Two toothed plates on a common hub drive each rubber belt of a tracked robot. Design the plate; 1,200 a year.

- Belt: 60 mm pitch at its cords, which lie 5 mm outside the inner face. Twelve pitches per turn.
- Drive horns on the inner face: 35 mm high, tapering from 36 mm at the root to 8 mm at the tip. The row lies 27 to 43 mm from the belt's middle.
- Hub: 54 mm seat. A guide disc sits against the plate's inner face, 25 mm from the belt's middle; both are welded on. The disc is cut with the same mud holes as the plate, in line with them.
- A tyre passes 117 mm from the sprocket's axis.

Peak torque is 270 N m for the pair, in both directions, and one horn per plate may take its whole share. Mud and stones come in with the belt and have to get out again.

Horns must enter without rubbing, so the teeth are set at 60.5 mm pitch, slightly wider than the belt's. The belt lies on the tips, at 12 x 60.5 / 2π - 5 = 110.5 mm radius, which clears the tyre by over 6 mm.

Each horn gets a round-ended pocket 38 mm wide and 37 mm deep, 2 mm more than the horn each way. Tips are rounded to 4 mm.

The pockets leave a neck of 9.9 mm in each tooth. One plate's share is 135 / 0.115 = 1,170 N. At the tip, 21 mm above the neck, that gives 125 MPa in a 12 mm plate, well within S355. From 25 mm outward, 12 mm also overlaps the horns by 10 mm.

Six 30 mm holes under alternate teeth let mud out. The shape is flat, so laser cutting makes it complete.

The part in CadQuery (millimetres):

```python
"""Sprocket plate. The belt lies on the tips. A horn swings through the whole round pocket as it rolls in and out, and is driven near its root."""

import math
import cadquery as cq

PLATE = 12
CARCASS = 10
PITCH = 60
HORN_H = 35
TEETH = 12
OVER_PITCH = 0.5
POCKET_W = 38
SPROCKET_R = TEETH * (PITCH + OVER_PITCH) / (2 * math.pi)
HUB_SEAT = 54


def mud_holes():
    return (
        cq.Workplane("XY")
        .circle(HUB_SEAT / 2 + 0.1)
        .polarArray(50, 180 / TEETH, 360, TEETH // 2)
        .circle(15)
        .extrude(PLATE)
    )


tip, holes = SPROCKET_R - CARCASS / 2, mud_holes()
pockets = (
    cq.Workplane("XY")
    .polarArray(tip, 0, 360, TEETH)
    .slot2D(2 * (HORN_H + 2), POCKET_W)
    .extrude(PLATE)
)
plate = (
    cq.Workplane("XY")
    .circle(tip)
    .extrude(PLATE)
    .cut(pockets)
    .edges("|Z")
    .filter(lambda e: math.hypot(e.Center().x, e.Center().y) > tip - 1)
    .fillet(4)
    .cut(holes)
)

result = plate
```
